The robot's black face carries its emergency stop and a status lamp. Datum: axis and floor; sizes in mm. It sits on the front of a white shell whose radius is 185 at 625 high, 180 at 768 and 178 at 800. At about 800 the shell turns over a rounded edge into a shoulder that leans back 30 degrees from upright. A screen overhangs from 858 up.

The shell has a 44 mm round opening at 768 for the stop button and one of 24 × 44 at 670 for the lamp. The button needs a flat seat for its 40 mm bezel and a 22.3 mm hole, and is clamped by a nut from behind. The lamp is 18 × 38. Someone may strike the button with 200 N. The panel is wiped daily, and no screws may show. 300 a year.

One piece has to follow a barrel-shaped shell, pass over an edge and lie along a sloping shoulder. Printing in tinted resin does this at 300 a year without a mould. It is printed upright, so no support touches the visible face.

The panel is 116 mm wide, with a rounded lower end at 625 mm, and runs up the shoulder to about 840 mm, below the screen. It stands 2.2 mm proud of the barrel and 4 mm proud of the shoulder, and is bonded to the shell. A step 3 mm wide and 0.7 mm deep thins the rim at the lower end and up the sides to 780 mm. At the formed edge and the shoulder it keeps 0.6 mm of play, because formed sheet varies there.

The step ends below the formed edge because the play and the step together would leave the rim only 0.5 mm thick there, too thin for printed resin with nothing behind it. Without the step it is 1.2 mm. The play is open along the top and sides, where wiping would push liquid in: a bead of neutral silicone closes it once the panel is bonded.

At the button a flat boss, 42 mm across and 5 mm thick, sits in the 44 mm opening. A 200 N blow shears about 270 mm² round the boss, under 1 MPa. The lamp's window is 18.4 × 38.4 mm.

The resin is black all round the button, but ISO 13850 asks for a red button on a yellow ground. So a yellow ring, 55 mm across, is painted round the seat before the button goes in; it shows 7.5 mm wide round the 40 mm bezel. Two-part polyurethane paint stands the daily wiping.

The part in CadQuery (millimetres):

```python
"""Face panel."""

import math
import cadquery as cq

BOND = 0.15
BODY_ARC = ((189, 480), (183.8, 660), (173.5, 900))  # radius and height of the round body
CREASE_Y = -2
CREASE_Z = 845.5
TILT = 14.5
CREASE_R = 6
SHOULDER_BASE, SHOULDER_TOP, SHOULDER_SHIFT, SHOULDER_H, SHOULDER_R = (171, 177), (138, 146), 6, 37, 6
PANEL_W, PANEL_Z0, PANEL_ROUND, PANEL_PROUD, PANEL_RISE, CREASE_PLAY = 116, 625, 40, 2.2, 34, 0.6  # face panel
PANEL_RIM = (3, 0.7, 780)  # width and depth of the step along its sides and lower end, and the height at which it ends
STOP_Z = 768
STOP_HOLE = 22.3
STOP_BOSS = 42
PILOT_Z = 670
PILOT_W = 18
PILOT_H = 38
FAR = 600  # beyond every shell
CREASE = cq.Plane(
    origin=(0, CREASE_Y, CREASE_Z),
    xDir=(1, 0, 0),
    normal=(0, -math.sin(math.radians(TILT)), math.cos(math.radians(TILT))),
)


def body_radius(z):
    return sum(r * math.prod((z - other) / (height - other) for _, other in BODY_ARC if other != height) for r, height in BODY_ARC)


def round_body(wall, low=470, top=BODY_ARC[-1][1]):
    start, middle, end = [(body_radius(z) - wall, z) for z in (low, (low + top) / 2, top)]
    return (
        cq.Workplane("YZ")
        .moveTo(*start)
        .threePointArc(middle, end)
        .lineTo(0, top)
        .lineTo(0, low)
        .close()
        .revolve(360, (0, 0, 0), (0, 1, 0))
    )


def above_crease(offset):
    """Everything above the crease plane, moved along its normal by offset."""
    return cq.Workplane(CREASE).workplane(offset=offset).rect(FAR, FAR).extrude(FAR)


def upper_body(wall):
    return round_body(wall).cut(above_crease(-wall)).faces(">Z").edges().fillet(CREASE_R - wall)


def oval_cone(base, top, shift, height, wall, low, high):
    """A cone between two ellipses (shift: the y of their centres), set in by wall and cut off at the heights low and high."""
    ends = ((base[0], top[0]), (base[1] + shift[0], top[1] + shift[1]), (base[1] - shift[0], top[1] - shift[1]))
    sections = []
    for z in (low, high):
        across, back, front = (a + (b - a) * z / height - wall * math.hypot(1, (b - a) / height) for a, b in ends)
        section = cq.Workplane("XY", origin=(0, (back - front) / 2, z)).ellipse(across, (back + front) / 2)
        sections.append(section.val())
    return cq.Workplane(obj=cq.Solid.makeLoft(sections, True))


def shoulder_body(wall, low=0):
    cone = oval_cone(SHOULDER_BASE, SHOULDER_TOP, (0, SHOULDER_SHIFT), SHOULDER_H, wall, low, SHOULDER_H - wall)
    return cone.faces(">Z").edges().fillet(SHOULDER_R - wall)


def on_crease(body):
    return cq.Workplane(obj=body.val().moved(cq.Location(CREASE)))


STOP_SEAT = cq.Plane(
    origin=(0, -body_radius(STOP_Z), STOP_Z),
    xDir=(1, 0, 0),
    normal=(0, -1, body_radius(STOP_Z - 0.5) - body_radius(STOP_Z + 0.5)),
)


def panel_body(inset, proud):
    cone = oval_cone(SHOULDER_BASE, SHOULDER_TOP, (0, SHOULDER_SHIFT), SHOULDER_H, -proud - 1.8, -FAR / 2, PANEL_RISE)
    return (
        cq.Workplane("XZ")
        .moveTo(0, PANEL_Z0 + PANEL_ROUND)
        .ellipse(PANEL_W / 2 - inset, PANEL_ROUND - inset)
        .extrude(FAR)
        .moveTo(0, PANEL_Z0 + PANEL_ROUND + FAR / 4)
        .rect(PANEL_W - 2 * inset, FAR / 2)
        .extrude(FAR)
        .moveTo(0, PANEL_RIM[2] + FAR / 4)  # no step where the rim passes over the formed edge
        .rect(PANEL_W, FAR / 2)
        .extrude(FAR)
        .intersect(round_body(-proud))
        .intersect(on_crease(cone))
    )


panel = (
    panel_body(0, PANEL_PROUD - PANEL_RIM[1])
    .union(panel_body(PANEL_RIM[0], PANEL_PROUD))
    .cut(upper_body(-BOND))
)

# room for the formed edge, closed with silicone
panel = panel.cut(upper_body(-CREASE_PLAY).intersect(above_crease(-2 * CREASE_R)))
panel = panel.cut(on_crease(shoulder_body(-CREASE_PLAY, -1)))

# flat seat for the stop button, with a yellow ring painted round it
stop_seat = cq.Workplane(STOP_SEAT).workplane(offset=PANEL_PROUD)
panel = panel.union(stop_seat.circle(STOP_BOSS / 2).extrude(-5))
panel = panel.cut(stop_seat.circle(STOP_HOLE / 2).extrude(10, both=True))

pilot_seat = cq.Workplane("XZ", origin=(0, -body_radius(PILOT_Z) - PANEL_PROUD, PILOT_Z))
panel = panel.cut(pilot_seat.box(PILOT_W + 0.4, PILOT_H + 0.4, 20))

result = panel
```
